A fan behind a chiller's condenser should draw air through the fins and not round them. The part closes the space between the two.

Origin on the fan's axis, y forward from the rear face of the mounting ears, mm.

- Fin block: 150 wide, 212.5 high, centred on the axis, from y = 23.5 to 88.5. End plates close its left and right, with outer faces at x = ±76.2; from y = 56 forward they stop 5 mm above the floor.
- The plates' ears face rearward at y = 0, reach x = ±92 and 70 above and below the axis, and carry M4 studs at (±84.5, ±60).
- Fan: 140 in diameter, blades centred on y = 0, mounted separately, so its axis may be off by 2.
- Cabinet floor 109.2 below the axis, a shelf 109.2 above it.
- Air at about 40 °C, some dust. It must come off with a spanner.
- 1,000 a year.

Two leaks need closing: the plane of the fan and the open top of the fin block. One sheet folded once does both. It is 1.2 mm galvanised steel, laser cut, which handles the large round hole without tooling.

The upright face is 152.4 mm wide, the span of the end plates, and 215.9 mm high, so it stops 1.3 mm short of the floor and shelf. From its top edge a roof runs forward 92 mm, past the front of the fins. It passes 0.5 mm above them, so little air slips over. A third leak stays open: the 3 mm between the fins and the floor. A strip of soft foam tape, 5 mm thick and 150 mm long, must go on the floor under the fins' rear edge, where the end plates reach the floor, before the condenser is set down.

The fan hole is 146 mm. That leaves 3 mm round the blades: more than the 2 mm the axis may be off, and still tight enough to limit backflow.

At mid-height the face widens to 184 mm over 140 mm of height, to cover the ears. Its four 5 mm holes give the M4 studs 0.5 mm of play each way.

The model, in build123d:

```python
"""Shroud."""

from build123d import *

Y = Vector(0, 1, 0)
Z = Vector(0, 0, 1)
SHEET = 1.2
RELIEF = 1.5
CLEAR = {3: 4, 4: 5}
FIN_PITCH = 2
FINS = 75
TIERS = 8
TUBE_PITCH = 25
SHROUD_Y = 148
PLATE_END_Y = 240
PLATE_LIP = 17
EAR_H = 140
PLATE_STUD_X = 84.5
EAR_STUD_Z = 60
FIN_X = FINS * FIN_PITCH / 2
LINE_R = TUBE_PITCH / 2
FIN_H = (2 * TIERS + 1) * LINE_R
BLADE_D = 140


def flange(at, out, up, length, height, t=SHEET, r=None, relief=RELIEF):
    """Right-angle flange with bend reliefs; `at` is the middle of its outside corner."""
    r = r or t
    plane, reach = Plane(at, x_dir=out, z_dir=out.cross(up)), r + 1.5 * t
    with BuildSketch(plane) as gap:
        Rectangle(reach, t, align=(Align.MAX, Align.MIN))
    extrude(gap.sketch, length / 2 + relief, both=True, mode=Mode.SUBTRACT)
    with BuildSketch(plane) as section:
        Polygon((-reach, 0), (0, 0), (0, height), (-t, height), (-t, t), (-reach, t), align=None)
        fillet(section.vertices().sort_by_distance((0, 0))[0], r + t)
        fillet(section.vertices().sort_by_distance((-t, t))[0], r)
    extrude(section.sketch, length / 2, both=True)


width, height = 2 * (FIN_X + SHEET), FIN_H + 2 * SHEET + 1
with BuildPart() as shroud:
    with BuildSketch(Plane.XZ):
        Rectangle(width, height)
        Rectangle(2 * (FIN_X + PLATE_LIP), EAR_H)
        Circle(BLADE_D / 2 + 3, mode=Mode.SUBTRACT)
        with GridLocations(2 * PLATE_STUD_X, 2 * EAR_STUD_Z, 2, 2):
            Circle(CLEAR[4] / 2, mode=Mode.SUBTRACT)
    extrude(amount=SHEET)
    flange((0, -SHEET, height / 2), Z, Y, width, PLATE_END_Y - SHROUD_Y)

result = shroud.part
```
